Grit that settles on the robot's deck gets carried into the turret's slewing bearing. We want something that turns with the turret and sweeps it away.

The deck is flat, painted aluminium, 505 mm above the floor. The turret plate's underside is at 539 mm. The bearing's outside is 120 mm from the turret's axis, and the inner face of the turret's front plate is 167 mm from it, so the sweeper lives between those two. The front plate is 3 mm steel and has five clearance holes for M6 × 16 screws at 523.7 mm height, 45 mm apart about the middle. There's no room for a spanner behind it.

The turret turns at up to 15 degrees a second, without end, in rain and dust. It must never jam or score the deck. Twelve a year.

A block that touched the deck would wear the paint and drag, so this one runs 1 mm above it and pushes anything larger. Acetal takes up little water, and if the block is ever pressed on to the deck it slides without scoring the paint.

The block is milled from 35 mm sheet, 210 mm wide and 32.4 mm high, which leaves 1 mm under the turret plate as well. It reaches back from the front plate and is hollowed to a radius of 122 mm, 2 mm clear of the bearing.

A plain bar along the front plate, 250 mm long and 12 mm thick, wouldn't do the job: its ends are further out than its middle, so as the turret turns, the leading half pushes grit from 199 mm in to 155 mm, toward the bearing, and nothing sweeps the last 35 mm. The block's straight ends run from the bearing out to the front plate. Whichever way the turret turns, the inner corner of the leading end goes first, so grit slides outward along it and leaves under the front plate, which stops 4 mm above the deck.

Those inner corners are 105 mm behind the front plate, so a plate half a degree out of square could lower them by 0.9 mm, almost on to the deck. Before the turret goes on, the block is therefore shimmed at the front plate until its top lies parallel to the turret plate, 1 mm below it.

With no access behind, the five M6 screws must thread into the block itself. They reach 13 mm into it, which gives them two diameters of plastic, in blind holes 16 mm deep. The lower edges are left sharp, because a rounded one would ride over grit. Its five screws turn from outside, but it comes out only with the turret lifted off the deck.

The model, in FreeCAD:

```python
"""Deck wiper. Its x runs up from the turret plate's underside, its z outward, with the front plate's inner face at 12."""

import math
import FreeCAD as App
import Part
from FreeCAD import Vector

T3 = 3.04
T6 = 6.35
T13 = 12.7
DECK_Z = 505
RING = (115, 240, 28)
PLATE_Z = DECK_Z + RING[2] + T6
BAND_SCREWS, BAND_DROP = (-90, -45, 0, 45, 90), 22
PED_FRONT = 170
WIPER_W, FACE_Z = 210, 12
AXIS_Z = FACE_Z + T3 - PED_FRONT  # the turret's axis

x0, x1 = DECK_Z + 1 - PLATE_Z, -1
half = WIPER_W / 2
radius = (RING[1] + 4) / 2  # passes the bearing with 2 to spare, and leaves the ends to push grit outward
end_z = AXIS_Z + math.sqrt(radius**2 - half**2)

left, right = Vector(x0, -half, end_z), Vector(x0, half, end_z)
sides = Part.makePolygon([right, Vector(x0, half, FACE_Z), Vector(x0, -half, FACE_Z), left])
arc = Part.Arc(left, Vector(x0, 0, AXIS_Z + radius), right).toShape()
wiper = Part.Face(Part.Wire(sides.Edges + [arc])).extrude(Vector(x1 - x0, 0, 0))

for y in BAND_SCREWS:
    wiper = wiper.cut(Part.makeCylinder(3, 16, Vector(T13 / 2 - BAND_DROP, y, FACE_Z), Vector(0, 0, -1)))

result = wiper
Part.show(result)
```
